We need the bar that joins the two end blocks of a small air cylinder from below, carries its position switch and stops its slider from rolling. Take x from mid-length, y from the tube's axis toward the machine plate, and depth down from the blocks' undersides.

- Blocks: outer faces at x = ±113, each 17.5 long, spanning y = -11 to 14. The machine plate lies at y = 14.
- M3 x 8 cap screws go up into the blocks at x = ±104, y = 8.5 and -6. The threads are 7.5 deep.
- M2.5 set screws, which lock the tube's rings, go up into the blocks at x = ±99.6, y = -2.6 with the bar already fitted.
- The slider's two strips, 5 wide at y = ±8.5, press down with up to 5 N.
- The switch is 22 long and 5.2 high with a 4.1 round back, and 2.8 wide below it. It must sit at y = 8.5, go in after assembly, and clamp near either end.
- An M5 x 5 plug goes into each end of the bar at y = 1.5, depth 4.

Keep within 10 mm of depth. We build 3,000 a year.

The switch needs an undercut groove along the whole bar, so I extrude the section in 6063, saw it to 226 mm, then mill, drill and anodise it. The bar is 24 wide and stays 0.5 mm back from the machine plate. It is 7 thick, with a low rib that makes it 8.

The groove is 4.2 round with a 3 mm mouth, so the switch's round back cannot fall out. It leaves 1.4 mm of metal under the slider's strip. One screw at each end stands in the groove and blocks it, so a 28 x 4.4 window at mid-length lets the switch in.

Counterbores of 6.5 leave a 1.3 mm floor under the screw heads. That puts 6.7 mm of the M3 x 8 into the blocks, short of the thread's 7.5. Two 3 mm holes pass the M2.5 set screws and their key. A 3.5 mm hole runs lengthwise, tapped M5 at both ends.

CAD program (CadQuery, mm):

```python
"""Rail."""

import math
import cadquery as cq

STROKE = 150
END_GAP = 1.5  # slider to end block at either end of the nominal stroke
SMALL_LEAD_IN = 0.2
M5 = (5, 0.8, 4.2)
DRILL_POINT = 140
BLOCK_L = 17.5
BLOCK_W = 25
BASE_Y = 14  # tube axis to mounting face
MID_Y = BASE_Y - BLOCK_W / 2
GROOVE_Y = 8.5  # switch groove, one of the slider's strips and one rail screw at each end lie in this plane
MOUNT_D = 3.5
CBORE_D = 6.5
SET_SCREW_X, SET_SCREW_Y = 13.4, -2.6  # locks the ring; it goes in through the rail, beside the lengthwise hole
RAIL_SCREW_X = 9
RAIL_SCREW_Y = (GROOVE_Y, -6)
PLUG_THREAD_L = 7
SLIDER_L = 38
LENGTH = STROKE + SLIDER_L + 2 * (END_GAP + BLOCK_L)
RAIL_W, RAIL_T, RAIL_H, RAIL_CHAMFER = 24, 7, 8, 0.5
RIB_ROOT, RIB_TIP = 6, 4
RAIL_HOLE_D, RAIL_HOLE_Z, RAIL_PLUG_DRILL_L = 3.5, 4, 9.5
GROOVE_D, GROOVE_MOUTH, GROOVE_Z, GROOVE_EDGE_R = 4.2, 3, 4.5, 0.4  # takes 4 mm round cylinder switches
WINDOW_L, WINDOW_W = 28, 4.4  # the groove's lips are cut away at mid-length, where switches go in and come out
ACCESS_D = 3  # passes the rings' set screws wherever the rail lies within its own screws' play
RAIL_FLOOR = 1.3  # under the screw heads


def point_length(d):
    return d / 2 / math.tan(math.radians(DRILL_POINT / 2))


def lathe(*points):
    """A half section of (diameter, z) points, ready to revolve about Z."""
    return cq.Workplane("XZ").polyline([(d / 2, z) for d, z in points]).close()


def tapped_hole(size, thread_l, drill_l):
    """A blind tapped hole with its chamfer and drill point, entering at z = 0 toward -Z."""
    d, _, core = size
    return lathe(
        (0, 0),
        (d + 2 * SMALL_LEAD_IN, 0),
        (d, -SMALL_LEAD_IN),
        (d, -thread_l),
        (core, -thread_l),
        (core, -drill_l),
        (0, -drill_l - point_length(core)),
    ).revolve(360, (0, 0), (0, 1))


def rail_section():
    """Seen along the rail: y across, z up from the crown of the rib."""
    under = RAIL_H - RAIL_T
    left, right = MID_Y - RAIL_W / 2, MID_Y + RAIL_W / 2
    return (
        cq.Workplane("YZ", origin=(-LENGTH / 2, 0, 0))
        .polyline([
            (left, RAIL_H),
            (left, under + RAIL_CHAMFER),
            (left + RAIL_CHAMFER, under),
            (MID_Y - RIB_ROOT / 2, under),
            (MID_Y - RIB_TIP / 2, 0),
            (MID_Y + RIB_TIP / 2, 0),
            (MID_Y + RIB_ROOT / 2, under),
            (right - RAIL_CHAMFER, under),
            (right, under + RAIL_CHAMFER),
            (right, RAIL_H),
        ])
        .close()
        .moveTo(MID_Y, RAIL_HOLE_Z)
        .circle(RAIL_HOLE_D / 2)
    )


RAIL_SCREWS = [(side * (LENGTH / 2 - RAIL_SCREW_X), y) for side in (-1, 1) for y in RAIL_SCREW_Y]
SET_SCREWS = [(side * (LENGTH / 2 - SET_SCREW_X), SET_SCREW_Y) for side in (-1, 1)]

groove = (
    cq.Workplane("YZ", origin=(-LENGTH / 2, GROOVE_Y, GROOVE_Z))
    .circle(GROOVE_D / 2)
    .extrude(LENGTH)
    .moveTo(0, -GROOVE_Z / 2)
    .rect(GROOVE_MOUTH, GROOVE_Z)
    .extrude(LENGTH)
)

rail = (
    rail_section()
    .extrude(LENGTH)
    .cut(groove)
    .edges("|X")
    .filter(lambda e: abs(abs(e.Center().y - GROOVE_Y) - GROOVE_MOUTH / 2) < 0.01)
    .fillet(GROOVE_EDGE_R)
)

screw_heads = cq.Workplane("XY").pushPoints(RAIL_SCREWS).circle(CBORE_D / 2).extrude(RAIL_H - RAIL_FLOOR)
screw_holes = cq.Workplane("XY").pushPoints(RAIL_SCREWS).circle(MOUNT_D / 2).extrude(RAIL_H + 1)
access_holes = cq.Workplane("XY").pushPoints(SET_SCREWS).circle(ACCESS_D / 2).extrude(RAIL_H + 1)
window = cq.Workplane("XY").center(0, GROOVE_Y).slot2D(WINDOW_L, WINDOW_W).extrude(GROOVE_Z)
rail = rail.cut(screw_heads).cut(screw_holes).cut(access_holes).cut(window)

for side in (-1, 1):
    rail = rail.cut(
        tapped_hole(M5, PLUG_THREAD_L, RAIL_PLUG_DRILL_L)
        .rotate((0, 0, 0), (0, 1, 0), side * 90)
        .translate((side * LENGTH / 2, MID_Y, RAIL_HOLE_Z))
    )

result = rail
```
